A cart's power box opens to the rear and needs a lid that a fitter can take right off, without a lead tied to it.

- The box has a flat flange round an opening of 764 x 184 mm, and on it a foam gasket of 800 x 220 mm outside. The opening's middle, seen from behind, is the datum, with x to the right and y up.
- The flange has twelve M6 threads: at x ±77.5, ±232.5 and ±387.5 mm, y ±101 mm. Other screw heads stand on it beyond x ±412 mm.
- The isolator's round neck, 44 mm across, comes out through the lid at x -290, y 60 mm, with a knob 32 mm across on its end. The gap round it must be sealed with a standard rubber grommet.
- Cables come within 20 mm of the lid's inner face.
- Someone may lean on it with 200 N.
- Buffers protect the cart's end, but the lid should stay flat and low.

120 lids a year, for dusty workshop air.

A flat lid is the simplest that seals: the flange and its gasket do the work, and folded edges would only stand in the way. It is laser cut from DC01 sheet and powder coated, 800 x 220 mm with 4 mm corners.

Thickness follows from someone leaning on it. Between its screw rows, 202 mm apart, a 2 mm sheet gives about 0.9 mm under 200 N, far from the cables 20 mm behind. A 1 mm sheet would have only an eighth of the bending stiffness, and would also bulge more between screws where it should press on the foam.

Twelve 6.6 mm holes match the flange's M6 threads. The hole for the isolator is 50 mm, a standard grommet size for 2 mm sheet, and leaves 3 mm of rubber all round the 44 mm neck. The neck slides through the grommet, so the lid comes off straight to the rear, with no lead to unplug.

The model, in CadQuery:

```python
"""Rear panel."""

import cadquery as cq

SIDES = (1, -1)  # right, left
CLEAR = {3: 3.2, 4: 4.5, 5: 5.5, 6: 6.6, 8: 9, 10: 11, 12: 13.5, 16: 17.5, 20: 22}  # clearance holes by thread
FUSE_STUDS = 70
SHEET = 2
RIM_W = 18
POWER_W = 800
POWER_H = 220
LID_PITCH = 155
GROMMET_HOLE = 50
CONTROLLER_X = (66, 314)
CONTROLLER_STUD_X = -40
PLUS_Y = 60
LINK_PITCH = 50
ISOLATOR_STUDS = 72
CONTACTOR_STUDS = 60
FEED_X = CONTROLLER_X[0] + CONTROLLER_STUD_X - LINK_PITCH  # the studs that feed the controllers
FUSES_X = FEED_X - CONTACTOR_STUDS - LINK_PITCH - FUSE_STUDS / 2
ISOLATOR = (FUSES_X - (FUSE_STUDS + ISOLATOR_STUDS) / 2 - LINK_PITCH, PLUS_Y)
LID_SCREWS = [((k - 2.5) * LID_PITCH, s * (POWER_H - RIM_W) / 2) for s in SIDES for k in range(6)]

# the power box's lid; no lead is tied to it, and it comes off over the isolator's knob
panel = (
    cq.Workplane("XY")
    .box(POWER_W, POWER_H, SHEET, centered=(True, True, False))
    .edges("|Z")
    .fillet(4)
    .faces(">Z")
    .workplane(origin=(0, 0, SHEET))
    .pushPoints([ISOLATOR])
    .hole(GROMMET_HOLE)
    .pushPoints(LID_SCREWS)
    .hole(CLEAR[6])
)

result = panel
```
